- Closes the rear of a servo motor and carries rear bearing, brake and encoder; 5,000 a year.
- Datum: housing's rear face, rearward positive; angles anticlockwise from horizontal, seen from behind.
- Housing: 89 bore with an O-ring step 2.4 deep, chamfer included; four M5 threads on 105 at 32.5° and every 90°.
- Bearing: 35 × 10, from -7.4 to 2.6. Its outer ring must slide against a wave washer 1.5 high behind it; 180 N radial.
- Brake: seats at -8, has a centring recess of 40, 2 deep, and three M4 screws on 76 at 45°, 165° and 285°; 9.8 N m.
- Encoder: two M3 screws on 51 at 0° and 180°, seat at 7. Keep clear its own two screw heads on 51 at 90° and 270°, 5.6 across, which reach forward to 4.6. It rides on the shaft, which passes through the bracket: 17 across to 3.6, under 10 beyond.
- Cover: seats at 14, with an 80 spigot 4.5 long, a 1.5 O-ring and four M3 screws at ±31.
- Keep clear the four 13 mm bolt heads on 115 at 45°, reached from behind.
- Watertight, about 100 °C.

Five neighbours meet here on one axis, so this is one A380 die casting with only its working faces machined.

The 89 spigot, the brake's 40 pilot and the bearing seat all open to the front, so one chucking can turn them true to each other. The spigot is 7 long: past the O-ring step and its own lead-in, 3.6 still centres the bracket.

The bearing seat is 35.02, so the outer ring slides. It runs back to 4.1, which leaves the wave washer its 1.5. The boss round it is 43 across, about 4 of wall.

The brake's 9.8 N m puts 9.8/0.038/3 = 86 N on each M4 position. Those holes are cored first, so that the threads lie in sound metal.

At the rear, an 87 ring rises to 14 and holds the cover's 80 register, with an O-ring step at its mouth. Lugs on the diagonals take the cover's screws, and the plate's corners are cut back for the bolt heads.

The model, in CadQuery:

```python
"""Rear bracket."""

from math import cos, hypot, radians, sin, tan
import cadquery as cq

STOCK = 0.5  # machining stock on die castings
DRAFT, CORE_DRAFT = 1, 2.5
LEAD_IN = 0.5
SLIP = 0.05  # play of a spigot, taken off the shaft
TAP_DRILL = {3: 2.5, 4: 3.3, 5: 4.2, 6: 5}
CLEAR = {3: 3.4, 4: 4.5, 5: 5.5}
SEAL_STEP = 1.2
SEAL_DEPTH = 2.2
SPIGOT_L = 7
FLANGE = 100
FLANGE_T = 12
CHANNEL, CHANNEL_R = 32, 8  # the walls of the four corner channels, from the axis
TIE_PCD = 105
TIE_ANGLE = 32.5
RIB_T = 2.5
CORE_PIN = 3
HOUSING_AF = 99.6
HOUSING_L = 153
HOUSING_END = FLANGE_T + HOUSING_L
TOP = HOUSING_AF / 2
EDGE_R = 0.6
REAR_BORE = 89
BOSS_R = 3.8
BRACKET_T, BRACKET_L, RING_D, REGISTER_D = 4, 14, 87, 80
EDGE_RIBS, EDGE_RIB_PITCH, EDGE_RIB = 7, 7.5, (3.5, 2.2, 1)
LUG_AT = 31
LUG_R = 4.6
LUG_THREAD, LUG_DRILL = 7.5, 9.5
REAR_BEARING = (17, 35, 10)
REAR_BEARING_AT = 157.6
WAVE_H = 1.5
REAR_BOSS_D, WEB_T, PLATFORM, CENTRE_HOLE = 43, 3.5, 7, 26
BRAKE_PILOT_D, BRAKE_PILOT_L, BRAKE_THREAD, BRAKE_DRILL, POST_R = 40, 1.5, 8.2, 9.5, 4.5
FRAME_SCREWS, FRAME_THREAD, FRAME_DRILL = 51, 6.5, 8.5
BRAKE_SEAT_AT = 157
BRAKE_PCD = 76
MOUNT_ANGLE = 165
EDGE = 0.3


def polar(r, angle):
    return r * cos(radians(angle)), r * sin(radians(angle))


def circle_of(pcd, count, first):
    return [polar(pcd / 2, first + 360 * k / count) for k in range(count)]


def square_of(side):
    return [(a * side / 2, b * side / 2) for a, b in ((1, 1), (-1, 1), (-1, -1), (1, -1))]


TIES = circle_of(TIE_PCD, 4, TIE_ANGLE)
MOUNTS = circle_of(BRAKE_PCD, 3, MOUNT_ANGLE)
LUGS = square_of(2 * LUG_AT)
FRAME_HOLES = circle_of(FRAME_SCREWS, 2, 0)


def half_section(points):
    """Radius and height of each corner, as a sketch to revolve about Z."""
    return cq.Workplane("XZ").polyline(points).close()


def tapped(size, thread, drill):
    """A hole down from z = 0 that ends in the drill's point; size is the thread and the tap drill goes deeper."""
    r = TAP_DRILL[size] / 2
    return half_section([(0, 0), (size / 2, 0), (size / 2, -thread), (r, -thread), (r, -drill), (0, -drill - r * tan(radians(20)))]).revolve()


def copies(shape, points, z):
    """The shape at each of the points, at height z."""
    return cq.Workplane("XY", origin=(0, 0, z)).pushPoints(points).eachpoint(lambda place: shape.moved(place), True)


def plate_outline():
    """The square plate less the four corner channels that give a key room at the mounting bolts."""
    t, c = TOP, CHANNEL
    corners = [(t, c), (c, c), (c, t), (-c, t), (-c, c), (-t, c), (-t, -c), (-c, -c), (-c, -t), (c, -t), (c, -c), (t, -c), (t, c)]
    return (
        cq.Sketch()
        .polygon(corners)
        .vertices(">X or <X or >Y or <Y")
        .fillet(EDGE_R + 0.2)
        .reset()
        .vertices(cq.selectors.BoxSelector((-c - 1, -c - 1, -1), (c + 1, c + 1, 1)))
        .fillet(CHANNEL_R)
        .reset()
    )


def spigot(d, root, way, length=SPIGOT_L):
    """A turned spigot from its root to its end, with a lead-in for the O-ring."""
    r = (d - SLIP) / 2
    return [(r, root), (r, root + way * (length - 1)), (r - 0.5, root + way * length)]


def mouth(d, face, way):
    """The O-ring's step at the mouth of a bore, from the face inward."""
    r = d / 2
    return [(r + SEAL_STEP + 0.3, face), (r + SEAL_STEP, face + way * 0.3), (r + SEAL_STEP, face + way * SEAL_DEPTH), (r + 0.2, face + way * SEAL_DEPTH), (r, face + way * (SEAL_DEPTH + 0.2))]


BRAKE_SEAT = BRAKE_SEAT_AT - HOUSING_END
BRAKE_PILOT_END = BRAKE_SEAT - BRAKE_PILOT_L
WAVE_SEAT = REAR_BEARING_AT + REAR_BEARING[2] + WAVE_H - HOUSING_END


def lug_outline(z):
    """A screw lug at each diagonal of the ring."""
    return cq.Workplane("XY", origin=(0, 0, z)).polarArray(hypot(*LUGS[0]) - 3, 45, 360, 4).slot2D(6 + 2 * LUG_R, 2 * LUG_R)


def bracket_casting():
    end, spigot_end, boss_end, pilot_end = BRACKET_L + STOCK, -SPIGOT_L - STOCK, BRAKE_SEAT - STOCK, BRAKE_PILOT_END - STOCK
    bore, register, spigot_r = REAR_BEARING[1] / 2 - STOCK, REGISTER_D / 2 - STOCK, REAR_BORE / 2 + STOCK

    casting = cq.Workplane("XY", origin=(0, 0, -STOCK)).placeSketch(plate_outline()).extrude(BRACKET_T + STOCK, taper=1.5)
    ring = half_section([(0, -STOCK), (RING_D / 2 + 1.3, -STOCK), (RING_D / 2 + 1.3, BRACKET_T), (RING_D / 2 + 0.55, BRACKET_T + 0.3),
                         (RING_D / 2 + 0.25, BRACKET_T + 1), (RING_D / 2, end), (0, end)]).revolve()
    casting = casting.union(ring).union(lug_outline(BRACKET_T).extrude(end - BRACKET_T, taper=DRAFT))

    # a row of short ribs along each edge
    row = (
        cq.Workplane("XY", origin=(TOP - 0.2 - EDGE_RIB[0] / 2, 0, BRACKET_T))
        .rarray(1, EDGE_RIB_PITCH, 1, EDGE_RIBS)
        .rect(EDGE_RIB[0] - 2 * 0.6, EDGE_RIB[1] - 2 * 0.6)
        .offset2D(0.6)
        .extrude(EDGE_RIB[2], taper=10)
    )
    for k in range(4):
        casting = casting.union(row.rotate((0, 0, 0), (0, 0, 1), 90 * k))

    # everything within the ring and the spigot
    casting = casting.cut(
        half_section([(0, end), (register + 0.2, end), (register - 0.3, WEB_T + 1), (register - 1.3, WEB_T), (REAR_BOSS_D / 2 + 0.8, WEB_T),
                      (REAR_BOSS_D / 2, PLATFORM + STOCK), (0, PLATFORM + STOCK)]).revolve()
    )
    casting = casting.union(
        half_section([(spigot_r + 0.1, -STOCK), (spigot_r - 0.1, spigot_end), (spigot_r - 3.3, spigot_end), (spigot_r - 3.7, -STOCK)]).revolve()
    )
    casting = casting.union(
        half_section([(0, -STOCK), (REAR_BOSS_D / 2 + 1.5, -STOCK), (REAR_BOSS_D / 2 + 0.5, -1.5), (REAR_BOSS_D / 2, boss_end),
                      (BRAKE_PILOT_D / 2 + STOCK, boss_end), (BRAKE_PILOT_D / 2 + 0.4, pilot_end), (0, pilot_end)]).revolve()
    )
    casting = casting.union(copies(cq.Solid.makeCone(POST_R - 0.2, POST_R + 0.3, -BRAKE_SEAT), MOUNTS, boss_end))
    ribs = (
        cq.Workplane("XY", origin=(0, 0, -STOCK))
        .polarArray((REAR_BOSS_D + REAR_BORE) / 4 - 2, MOUNT_ANGLE, 360, 6)
        .rect((REAR_BORE - REAR_BOSS_D) / 2 - 1, RIB_T)
        .extrude(-3.5, taper=CORE_DRAFT)
    )
    casting = casting.union(ribs)
    casting = casting.union(copies(cq.Solid.makeCone(BOSS_R + 0.4, BOSS_R, PLATFORM + 2 * STOCK), FRAME_HOLES, -STOCK))
    casting = casting.union(copies(cq.Solid.makeCone(BOSS_R, BOSS_R + 0.2, 3.5), FRAME_HOLES, -STOCK - 3.5))

    # cored, so that the brake's threads lie in sound metal
    casting = casting.cut(copies(cq.Solid.makeCone(CORE_PIN / 2, CORE_PIN / 2 - 0.25, BRAKE_THREAD - 1), MOUNTS, boss_end))
    return casting.cut(
        half_section([(0, pilot_end), (bore + 0.2, pilot_end), (bore - 0.3, WAVE_SEAT - STOCK), (CENTRE_HOLE / 2 - 0.4, WAVE_SEAT - STOCK),
                      (CENTRE_HOLE / 2 - 0.7, PLATFORM + STOCK), (0, PLATFORM + STOCK)]).revolve()
    )


BRACKET_SPIGOT = spigot(REAR_BORE, 0, -1)
REAR_SEAT_R = REAR_BEARING[1] / 2 + 0.01  # H7: the outer ring slides
BRACKET_SEAT = [(REAR_SEAT_R + LEAD_IN, BRAKE_PILOT_END), (REAR_SEAT_R, BRAKE_PILOT_END + LEAD_IN), (REAR_SEAT_R, WAVE_SEAT), (CENTRE_HOLE / 2, WAVE_SEAT), (CENTRE_HOLE / 2, PLATFORM)]
BRAKE_PILOT_R = (BRAKE_PILOT_D - SLIP) / 2
BRACKET_PILOT = [(BRAKE_PILOT_R, BRAKE_SEAT), (BRAKE_PILOT_R, BRAKE_PILOT_END + EDGE), (BRAKE_PILOT_R - EDGE, BRAKE_PILOT_END)]
BRACKET_REGISTER = [*mouth(REGISTER_D, BRACKET_L, -1), (REGISTER_D / 2, PLATFORM)]
BRACKET_POST_R = BRAKE_PCD / 2 + POST_R + 0.3

cut = [(FLANGE, BRACKET_L), (FLANGE, 0), *BRACKET_SPIGOT, (BRACKET_POST_R, -SPIGOT_L), (BRACKET_POST_R, BRAKE_SEAT), *BRACKET_PILOT, *BRACKET_SEAT, *BRACKET_REGISTER[::-1]]
brake_hole = tapped(4, BRAKE_THREAD, BRAKE_DRILL).rotate((0, 0, 0), (1, 0, 0), 180)

bracket = (
    bracket_casting()
    .intersect(half_section(cut).revolve())
    .copyWorkplane(cq.Workplane("XY", origin=(0, 0, BRACKET_L)))
    .pushPoints(TIES)
    .hole(CLEAR[5])
    .cut(copies(tapped(3, LUG_THREAD, LUG_DRILL).val(), LUGS, BRACKET_L))
    .cut(copies(tapped(3, FRAME_THREAD, FRAME_DRILL).val(), FRAME_HOLES, PLATFORM))
    .cut(copies(brake_hole.val(), MOUNTS, BRAKE_SEAT))
)

result = bracket
```
